The servos in our snake robot come with a pivot on one side only. Please replace the servo's floor with a part that closes the case, carries a second pivot in line with the output, and draws heat from the motor.

Measure from the open case's rim, on the output axis. The case is 40.4 × 20, its centre 10.1 mm behind the axis. Its opening is 30.15 × 16.15 and 1.5 deep. M2 × 30 screws, with heads 2 mm high, enter at ±17.7 and ±7.5 from the case's centre.

A 5 × 13 × 4 bearing has the near face of its inner ring 8.8 mm out. A 5 mm journal, clamped by an M3 screw, passes through it and needs a seat. The cheek round the bearing begins 7.3 mm out, and a 3 mm lead must cross between it and your part. Expect 150 N sideways at the bearing. Quantity: 80 a year.

Heat, a screw thread and a true pivot all ask for metal. 6061-T6 is milled from flat bar in two set-ups; pivot seat, thread and screw holes come from the first, so they stay in line.

The plate is 3 mm thick, with a 1 mm register that locates in the case's opening. That leaves 4.3 mm to the cheek for the 3 mm lead. Screw heads on the full plate would cut this to 2.3 mm, so the corners are sunk to 1.2 mm.

The boss is 7.5 mm across and 8.8 high, and bears on the bearing's inner ring. A seat 5 mm wide and 2.5 deep takes the journal, with an M3 thread below it. The load acts 7.8 mm above the plate: 150 × 7.8 = 1,170 N mm, or about 29 MPa at the boss's root, which is low for this alloy. A pocket, open toward the motor, leaves 1 mm of plate behind it. Its floor lies 2 mm outside the rim and the case's opening ends 1.5 mm inside. Left empty, these 3.5 mm of air would keep the motor's heat from the plate: about 545 K for each watt over 19 × 13 mm. So a soft heat-conducting pad of 3 W/m K, 17 × 11 and 4 mm thick, is laid in the pocket before the part goes on, and the screws squeeze it to 3.5 mm; that brings it to about 6 K for each watt.

The part in OpenSCAD (millimetres):

```openscad
// Servo back. Takes the place of the servo's floor, carries the idler's pivot and cools the motor; z = 0 lies on the case

$fn = 96;
eps = 0.01;

M2_CLEAR = 2.4;
SERVO_L = 40.4;
SERVO_W = 20;
SERVO_AXIS = 10.1;  // from the near end of the case
SERVO_DOWN = 26.7;
EAR_Z = 9;
CASE_SCREW_PITCH = [35.4, 15];
SERVO_X = SERVO_AXIS - SERVO_L / 2;
SERVO_FLOOR = EAR_Z - SERVO_DOWN;
CASE_HOLES = [for (i = [1, -1], j = [1, -1]) [SERVO_X + i * CASE_SCREW_PITCH[0] / 2, j * CASE_SCREW_PITCH[1] / 2]];
CHEEK_IN = 25;
BEARING_Z = CHEEK_IN + 1.5;
BACK_T = 3;
BACK_CORNER = 1;
BACK_H = BEARING_Z + SERVO_FLOOR;
PIVOT_D = 7.5;  // its boss bears on the bearing's inner ring
CORNER_T = 1.2;  // sunk corners keep the case screws from the bus lead
CORNER_R = 2.5;
REGISTER = [30, 16, 2];  // enters the open middle case
REGISTER_H = 1;
BACK_POCKET = [19, 13, 3];  // behind the pivot's boss, toward the motor; holds the heat-conducting pad
BACK_POCKET_X = -14;
BACK_FLOOR = 1;
SEAT_D = 5;
SEAT_DEPTH = 2.5;
SPACER_EDGE = 0.3;

module rounded_rectangle(l, w, r) {
    offset(r = r) square([l - 2 * r, w - 2 * r], center = true);
}

module plate() {
    difference() {
        translate([SERVO_X, 0, 0])
            linear_extrude(BACK_T) rounded_rectangle(SERVO_L, SERVO_W, BACK_CORNER);
        for (i = [1, -1], j = [1, -1])
            translate([
                SERVO_X + i * (CASE_SCREW_PITCH[0] / 2 + CORNER_R),
                j * (CASE_SCREW_PITCH[1] / 2 + CORNER_R),
                CORNER_T
            ])
                linear_extrude(BACK_T) rounded_rectangle(4 * CORNER_R, 4 * CORNER_R, CORNER_R);
    }
}

module pivot() {
    hull() {
        cylinder(d = PIVOT_D, h = BACK_H - SPACER_EDGE);
        cylinder(r = PIVOT_D / 2 - SPACER_EDGE, h = BACK_H);
    }
}

module register() {
    translate([SERVO_X, 0, -REGISTER_H]) hull() {
        linear_extrude(REGISTER_H + eps)
            rounded_rectangle(REGISTER[0] - 2 * SPACER_EDGE, REGISTER[1] - 2 * SPACER_EDGE, REGISTER[2] - SPACER_EDGE);
        translate([0, 0, SPACER_EDGE])
            linear_extrude(REGISTER_H - SPACER_EDGE + eps)
                rounded_rectangle(REGISTER[0], REGISTER[1], REGISTER[2]);
    }
}

module pocket() {
    translate([BACK_POCKET_X, 0, -REGISTER_H - eps])
        linear_extrude(REGISTER_H + BACK_T - BACK_FLOOR + eps)
            rounded_rectangle(BACK_POCKET[0], BACK_POCKET[1], BACK_POCKET[2]);
}

module seat() {
    translate([0, 0, BACK_H - SEAT_DEPTH])
        cylinder(d = SEAT_D, h = SEAT_DEPTH + eps);
    translate([0, 0, BACK_H - SPACER_EDGE])
        cylinder(r1 = SEAT_D / 2, r2 = SEAT_D / 2 + SPACER_EDGE + eps, h = SPACER_EDGE + eps);
}

module through_hole(d) {
    translate([0, 0, -REGISTER_H - 1]) cylinder(d = d, h = REGISTER_H + BACK_H + 2);
}

module back() {
    difference() {
        union() {
            plate();
            pivot();
            register();
        }
        pocket();
        seat();
        through_hole(3);  // M3
        for (p = CASE_HOLES)
            translate(p) through_hole(M2_CLEAR);
    }
}

back();
```
